After a small motor's bearing play has been set from behind, the opening in its tail must be closed against dust.

- Tail face: flat anodised aluminium, 28 mm square
- Opening: round, in the middle, 14.3 mm across its chamfer
- Screw recesses at the four corners come within 12.9 mm of the centre and must stay open
- A fixed ring lies 0.2 mm below the face, and the turning shaft's end 0.8 mm below
- At most 0.5 mm may be added to the length
- A technician must be able to remove it and fit a new one by hand
- Indoors, 10 to 40 °C; no load

Nothing pushes on this cover, so a screwed or pressed cap would only add length and work. A disc of white adhesive PET film, 0.1 mm thick, is enough. It is die cut, peels off for service and is cheap to replace.

The diameter lies between two limits. It must overlap the 14.3 mm opening well enough to stick, and it must stay inside the corner recesses, 12.9 mm from the centre. At 21 mm it has a glued rim 3.35 mm wide and keeps 2.4 mm from the recesses, so it needn't be placed exactly.

The film lies flat over the opening. The fixed ring is 0.2 mm below and the shaft 0.8 mm below, so neither rubs on it.

The model, in OpenSCAD:

```openscad
// Rear seal.

$fn = 96;

SEAL_D = 21;
FILM_T = 0.1;

cylinder(d = SEAL_D, h = FILM_T);
```
